Three of these open a moulded hole in tire rubber so that a stud with a 9 mm flange can pass. Closed, their ends must enter a 5 mm mouth and reach at least 11 mm past the nose face, which is our datum (x rearwards, radius from the axis).

Each sits in a 4 mm slot, the three at 120 degrees. The slot's floor slopes 25 degrees, in line with radius 1.4 at x = 0; it runs from the stud's 10 mm bore to x = 14, and behind that the slot is cut deeper, into the bore. The pivot is a fixed 3 mm cross pin at x = 35.5, radius 16.3. From x = 33 a removable nut surrounds the slots with a 42 mm bore. A rubber ring, 27 mm bore and 5 mm cord, presses inwards at x = 14.3. Another lever fills the slot behind x = 40 and lies below radius 10.5 ahead of that.

A 7.85 mm rod pushes the stud along the axis, as far as x = −12. A jammed stud loads each jaw with 490 N forwards. Jaws wear and must come off without driving out the pin. 3,000 a year, plus spares.

Wear and thin tips call for hardened tool steel. The jaw is a flat profile, laser cut from O1, ground to 3.8 mm and polished for the rubber.

Its inner face is a 25 degree ramp. It rests on the slot's floor, and the flange climbs it and swings the jaw out. Towards the tip it flattens to a narrow land. Bevels at 60 degrees let the three tips close against each other. They project 13 mm and measure about 4.5 mm across just behind the rounded ends; the back edges have a 1.5 mm radius to spare the rubber.

The heel has an open 3.15 mm slot with a flared mouth, so it drops over the pin from outside. Its crest lies at radius 20.6, only 0.4 mm inside the nut, which therefore keeps the jaw on.

The heel's weakest section is the 2.7 mm bridge over the pin. From the forward pull alone it sees 490 / 10.4 in tension plus 490 × 2.9 / 4.7 in bending, which the tight curve round the pin raises 1.46 times at the inner edge: about 490 MPa in all, moderate for hardened O1.

The part in FreeCAD (millimetres):

```python
"""Jaw."""

from math import radians, sin, tan

import FreeCAD as App
import Part
from FreeCAD import Vector

HEAD_L = 72
JAW_PIVOT = (35.5, 16.3)
HEEL_R = 3.2
JAW_T, JAW_REACH, JAW_TIP_R, JAW_LAND, JAW_ROUND = 3.8, 13, 1.8, 0.5, 1.5
JAW_BACK, JAW_CREST = [(1.5, 4.7, 5), (12, 12.4, 10)], (29.5, 20.6)
JAW_KNEE, JAW_RAMP, JAW_HOOK, JAW_LEAD = (0, 1.4, 5), 25, 3.15, 1.4  # the heel hooks over its pin, and the nut keeps it on
LEAD_ANGLE = 30


def slope(angle):
    return tan(radians(angle))


def outline(*corners):
    """A face through corners (x, y); a third number rounds that corner."""
    points = [Vector(c[0], c[1], 0) for c in corners]
    path = []
    for corner, before, point, after in zip(corners, points[-1:] + points[:-1], points, points[1:] + points[:1]):
        if len(corner) == 2:
            path.append([point])
            continue
        radius = corner[2]
        back_dir = (before - point).normalize()
        next_dir = (after - point).normalize()
        half = back_dir.getAngle(next_dir) / 2
        setback = radius / tan(half)
        middle = point + (back_dir + next_dir).normalize() * (radius / sin(half) - radius)
        path.append([point + back_dir * setback, middle, point + next_dir * setback])

    edges = []
    for here, following in zip(path, path[1:] + path[:1]):
        if len(here) == 3:
            edges.append(Part.Arc(*here).toShape())
        edges.append(Part.LineSegment(here[-1], following[0]).toShape())
    return Part.Face(Part.Wire(edges))


def plate(face, thickness):
    """The face made thick, half to each side of the XY plane."""
    return face.translated(Vector(0, 0, -thickness / 2)).extrude(Vector(0, 0, thickness))


bottom, top = JAW_PIVOT[1] - HEEL_R, JAW_CREST[1]
heel = top - JAW_PIVOT[1]
ramp, end = JAW_KNEE[0] + (bottom - JAW_KNEE[1]) / slope(JAW_RAMP), JAW_PIVOT[0] + heel

back = outline((-JAW_REACH, -5), (-JAW_REACH, JAW_TIP_R, JAW_TIP_R), *JAW_BACK, JAW_CREST, (HEAD_L, top), (HEAD_L, -5))
jaw = plate(back, JAW_T)
rims = [
    e
    for e in jaw.Edges
    if abs(abs(e.CenterOfMass.z) - JAW_T / 2) < 1e-6
    and e.CenterOfMass.x < JAW_CREST[0] - 4  # from the tip up to the crest
]
jaw = jaw.makeFillet(JAW_ROUND, rims)

inside = outline((-JAW_REACH - 1, JAW_LAND), JAW_KNEE, (ramp, bottom, 5), (end, bottom, 1), (end, top, heel), (-JAW_REACH - 1, top))
jaw = jaw.common(plate(inside, 2 * JAW_T))

# bevels on which the three tips meet
bevels = Part.Face(
    Part.makePolygon(
        [
            Vector(-HEAD_L, 0, 0),
            Vector(-HEAD_L, HEAD_L, -HEAD_L * slope(60)),
            Vector(-HEAD_L, HEAD_L, HEAD_L * slope(60)),
            Vector(-HEAD_L, 0, 0),
        ]
    )
).extrude(Vector(2 * HEAD_L, 0, 0))
jaw = jaw.common(bevels)

# slot for the pin, with a flared mouth
mouth = JAW_HOOK / 2 + JAW_LEAD * slope(LEAD_ANGLE)
x, y = JAW_PIVOT
left, right = Vector(x - JAW_HOOK / 2, y, 0), Vector(x + JAW_HOOK / 2, y, 0)
sides = Part.makePolygon(
    [
        left,
        Vector(x - JAW_HOOK / 2, bottom + JAW_LEAD, 0),
        Vector(x - mouth, bottom, 0),
        Vector(x + mouth, bottom, 0),
        Vector(x + JAW_HOOK / 2, bottom + JAW_LEAD, 0),
        right,
    ]
)
crown = Part.Arc(right, Vector(x, y + JAW_HOOK / 2, 0), left).toShape()
hook = plate(Part.Face(Part.Wire(sides.Edges + [crown])), 2 * JAW_T)

result = jaw.cut(hook)
Part.show(result)
```
